The upper snout of a toy puppy is a part of its own, in its own colour. It carries the nose, which a child may pull forward with 70 N, and a microphone behind it has to hear through it. Make it for 100,000 toys a year.

Datum: neck axis at the collar's foot, x back, z up. It sits on a flat of the face, 54 mm wide, which runs from x −34 at z 23 to x −41 at z 49. Two holes of 5.0 mm, along x at y ±13, z 32, lead into the face. Screws of 2.3 × 8 come through 2.8 mm of other parts there, ending at x −30.6. The nose has a 4.8 mm boss along x at z 42, ending at x −45.5, and takes the same screw from behind. The microphone is at z 36.5, behind the flat. The moving jaw closes from below: its rim is at z 18.9 at x −42 and z 18 at x −48. Stay behind x −65.

A pull on the nose tips the muzzle about its lower edge, near z 22. The two screws at z 32 then share 70 × 20/10 = 140 N. Each bites 5.2 mm into a 4.8 mm boss, which gives about 1.9 MPa of shear. The bosses reach back through the face's holes and so locate the part. A cross rib between them and an upright one, both 1.1 mm, lead the pull from the nose's socket to the screws.

It is a hollow ABS shell with 1.8 mm walls, injection moulded. Its hollow opens backward, onto the face. Only the nose's socket opens forward, and the nose covers it. The nose's boss enters a 5.0 mm socket with a 1.8 mm floor for the screw head.

The upper lip is at z 23.4 in the middle and dips to 20.7 at y 12, still 1.8 mm above the jaw's rim at x −42. A palate closes the hollow from below. A slot in it, 10 mm wide at the back, lets sound in where it is not seen.

CAD program (CadQuery, mm):

```python
"""Muzzle."""

import math
import cadquery as cq

WALL, THIN, DRAFT, LEAST_DRAFT, SHUT_OFF, PLAY = 1.8, 1.4, 1, 0.8, 3, 0.1
SCREW_D, SCREW_L, PILOT_D, CLEAR_D = 2.3, 8, 1.8, 2.6  # tapping screw 2.3 x 8
BOSS_D = 4.8
TUBE_D = 7.4
RIB_T = 1.1
CORNER_R, ROOT_R = 0.8, 0.5  # inside corners between walls, and the roots of ribs and bosses
SKULL = ((-27, -27, 27, 17.5, 58.5, 30, 1.7, 2.35), (-16, -35, 35, 12.5, 73, 33.5, 2, 2.4), (8, -39.5, 39.5, 5, 83, 38, 1.95, 2.8),
         (32, -32, 32, 12, 76, 41.5, 1.9, 2.45), (47, 0, 0, 42, 42, 42, 2, 2.15))
MUZZLE = ((-44.5, 0, 0, 38.5, 38.5, 38.5, 2, 2.5), (-41, -15, 15, 28.5, 52, 36.5, 2, 2.5), (-34, -23, 23, 23, 57.5, 32, 1.85, 2.5), SKULL[0])
SNOUT_LEAN = 15
FACET = SKULL[0][0]  # the flat front of the skull, on which muzzle and jaw sit
MOUTH = ((0, 23.4), (5, 21.5), (12, 20.7), (20, 21.3), (30, 23.4))  # the upper lip: y, z
PALATE_T, SOUND_SLOT = 1.8, (10, 6)  # the slot lets sound through to the microphone
KEEPER_X = -29.2
MUZZLE_SCREW = (13, 32)
NOSE_SCREW = (-45.5, 0, 42)
SNOUT = cq.Location((0, 0, 0), (0, 1, 0), -SNOUT_LEAN)
SIDES = (1, -1)


def smooth(knots, table, x):
    """The row at x, on smooth curves through the table's rows."""
    steps = [b - a for a, b in zip(knots, knots[1:])]
    k = min(max(sum(knot <= x for knot in knots) - 1, 0), len(steps) - 1)
    t, h, row = (x - knots[k]) / steps[k], steps[k], []
    for column in zip(*table):
        rates = [(b - a) / s for a, b, s in zip(column, column[1:], steps)]
        inner = [(p * v + q * u) / (u + v) for p, q, u, v in zip(rates, rates[1:], steps, steps[1:])]
        slopes = [2 * rates[0] - inner[0], *inner, 2 * rates[-1] - inner[-1]]
        row.append((1 - t) ** 2 * ((1 + 2 * t) * column[k] + t * h * slopes[k]) + t * t * ((3 - 2 * t) * column[k + 1] + (t - 1) * h * slopes[k + 1]))
    return row


def section_at(rows, x):
    """Middle, half width, widest line, heights above and below it, and fullness. Sizes run on as squares, so that a row of no size ends in a dome."""
    full = [r for r in rows if r[4] > r[3]]
    table = []
    for row in rows:
        _, y0, y1, z0, z1, mid, up, down = row
        near = min(full, key=lambda r: abs(r[0] - row[0]))
        table.append(((y0 + y1) / 2, (y1 - y0) ** 2 / 4, mid, (z1 - z0) ** 2, (near[4] - near[5]) / (near[4] - near[3]), up, down))
    y, width, mid, height, share, up, down = smooth([r[0] for r in rows], table, x)
    return y, math.sqrt(width), mid, math.sqrt(height) * share, math.sqrt(height) * (1 - share), up, down


def skin_point(x, section, angle):
    y, half, mid, above, below, up, down = section
    c, s = math.cos(angle), math.sin(angle)
    high, n = (above, up) if s > 0 else (below, down)
    r = (abs(c) ** n + abs(s) ** n) ** (-1 / n)
    return cq.Vector(x, y + half * r * c, mid + high * r * s)


def skin(rows, inset=0, count=21, around=20):
    """The solid lofted through rows, or the one that lies inset inside it. An end that is no dome runs on a little, to be cut."""
    domed = [r[4] == r[3] for r in (rows[0], rows[-1])]
    x0, x1 = rows[0][0] - 1.5 * (not domed[0]), rows[-1][0] + 1.5 * (not domed[1])
    a0, a1 = (0 if domed[0] else 1.1), math.pi - (0 if domed[1] else 1.1)
    b0, b1 = a0 + 0.08 * domed[0], a1 - 0.08 * domed[1]
    wires = []
    for k in range(count):
        turn = b0 + (b1 - b0) * k / (count - 1)
        xs = [x0 + (x1 - x0) * (math.cos(a0) - math.cos(turn + d)) / (math.cos(a0) - math.cos(a1)) for d in (0, -0.01, 0.01)]
        here, before, after = [(x, section_at(rows, x)) for x in xs]
        points = []
        for j in range(around):
            angle = 2 * math.pi * j / around - math.pi / 2
            along = skin_point(*after, angle) - skin_point(*before, angle)
            normal = (skin_point(*here, angle + 0.1) - skin_point(*here, angle - 0.1)).cross(along).normalized()
            points.append(skin_point(*here, angle) - normal * inset)
        if k in (0, count - 1):
            flat = sum(p.x for p in points) / around
            points = [cq.Vector(flat, p.y, p.z) for p in points]
        edge = cq.Edge.makeSpline(points, periodic=True, parameters=list(range(around + 1)))
        wires.append(cq.Wire.assembleEdges([edge]))
    return cq.Workplane(obj=cq.Solid.makeLoft(wires).moved(SNOUT))


def slope(degrees):
    return math.tan(math.radians(degrees))


def along_x(x, y=0, z=0, way=1):
    """A plane that looks along X; its own x is the product's y."""
    return cq.Plane((x, y, z), (0, 1, 0), (way, 0, 0))


def rod(at, d, start, end, draft=0):
    """A round of diameter d at start, which widens by its draft toward end."""
    wide = d + 2 * abs(end - start) * slope(draft)
    low, high = (d, wide) if end > start else (wide, d)
    length, base = abs(end - start), cq.Vector(0, 0, min(start, end))
    if draft:
        solid = cq.Solid.makeCone(low / 2, high / 2, length, base)
    else:
        solid = cq.Solid.makeCylinder(d / 2, length, base)
    return solid.moved(cq.Location(at))


def block(at, size, length, draft=DRAFT):
    """A box of the given size at its start, which widens by its draft along its length."""
    grown = length * slope(draft)
    return (
        cq.Workplane(at)
        .rect(*size)
        .workplane(offset=length)
        .rect(size[0] + 2 * grown, size[1] + 2 * grown)
        .loft(ruled=True)
    )


def turned(profile, at):
    """A profile of (radius, height) revolved about the plane's axis."""
    solid = cq.Workplane("XZ").polyline(profile).close().revolve(360, (0, 0, 0), (0, 1, 0))
    return solid.val().moved(cq.Location(at))


def boss(at, length):
    return rod(at, BOSS_D, 0, -length, LEAST_DRAFT)


def pilot(at, grip=WALL):
    depth = SCREW_L - grip + 0.7
    taper = depth / 2 * slope(LEAST_DRAFT)
    return turned([(0, 0.1), (SCREW_D / 2 + 0.1, 0.1), (PILOT_D / 2 + taper, -0.3), (PILOT_D / 2 - taper, -depth), (0, -depth)], at)


def inside_corners(body, longer=0):
    """The sharp inside edges of body that are longer than that."""
    part = body.val()

    def is_corner(edge):
        middle = edge.positionAt(0.5)
        normals = [face.normalAt(middle) for face in edge.ancestors(part, "Face")]
        return (
            len(normals) == 2
            and math.degrees(normals[0].getAngle(normals[1])) > 50
            and part.isInside(middle + (normals[0] - normals[1]).normalized() * 0.04)
        )

    return body.edges().filter(lambda edge: edge.Length() > longer and is_corner(edge))


FACET_PLANE = cq.Plane(SNOUT * cq.Location(along_x(FACET)))
MUZZLE_SCREW_PLANES = [along_x(KEEPER_X - THIN, s * MUZZLE_SCREW[0], MUZZLE_SCREW[1]) for s in SIDES]
NOSE_SCREW_PLANE = along_x(*NOSE_SCREW)


def mouth(up=0, rise=SHUT_OFF):
    """All that lies under the upper lip, raised by up. The lip is a smooth curve."""
    outline = (
        cq.Workplane(along_x(-70, 0, up - 27 * slope(rise)))
        .spline(MOUTH)
        .lineTo(70, MOUTH[-1][1])
        .lineTo(70, -30)
        .lineTo(0, -30)
        .close()
        .val()
    )
    half = cq.Solid.extrudeLinear(cq.Face.makeFromWires(outline), cq.Vector(70, 0, 70 * slope(rise)))
    return cq.Workplane(obj=half).mirror("XZ", union=True)


palate = mouth(up=PALATE_T, rise=-LEAST_DRAFT)
palate = (
    palate.edges()
    .filter(lambda e: abs(e.Center().y) < 0.1)
    .sort(lambda e: e.Center().z)[-1]
    .fillet(2)
)

bosses = cq.Workplane(obj=rod(NOSE_SCREW_PLANE, TUBE_D + 0.4, WALL, -10, DRAFT))
for p in MUZZLE_SCREW_PLANES:
    bosses = bosses.union(boss(p, 24))
y, z = MUZZLE_SCREW  # two ribs lead a pull on the nose to the screws
bosses = bosses.union(block(along_x(NOSE_SCREW[0] + 5, 0, z, -1), (2 * y, RIB_T), 15, LEAST_DRAFT))
bosses = bosses.union(block(along_x(NOSE_SCREW[0] + 1.5, 0, z + 3.5, -1), (RIB_T, 7), 12, LEAST_DRAFT))
bosses = inside_corners(bosses, 5).fillet(ROOT_R)

room = skin(MUZZLE, WALL).cut(palate)
# the two long edges where the palate meets the wall
room = (
    room.edges()
    .filter(lambda e: e.Center().z < 28)
    .sort(lambda e: e.Length())[-2:]
    .fillet(CORNER_R)
)
room = room.cut(bosses)

muzzle = skin(MUZZLE).cut(cq.Workplane(FACET_PLANE).rect(100, 200).extrude(10))
muzzle = muzzle.cut(room)
muzzle = inside_corners(muzzle, 5).fillet(ROOT_R)
muzzle = muzzle.cut(mouth())
muzzle = muzzle.cut(block(along_x(FACET - SOUND_SLOT[1] - 7, 0, MOUTH[0][1]), (SOUND_SLOT[0], 8), 10, DRAFT))
for p in MUZZLE_SCREW_PLANES:
    muzzle = muzzle.union(boss(p, 8))
muzzle = muzzle.cut(rod(NOSE_SCREW_PLANE, BOSS_D + 2 * PLAY, 0, -10, DRAFT))
muzzle = muzzle.cut(rod(NOSE_SCREW_PLANE, CLEAR_D, -1, 3))
for p in MUZZLE_SCREW_PLANES:
    muzzle = muzzle.cut(pilot(p, 2 * THIN))

result = muzzle
```
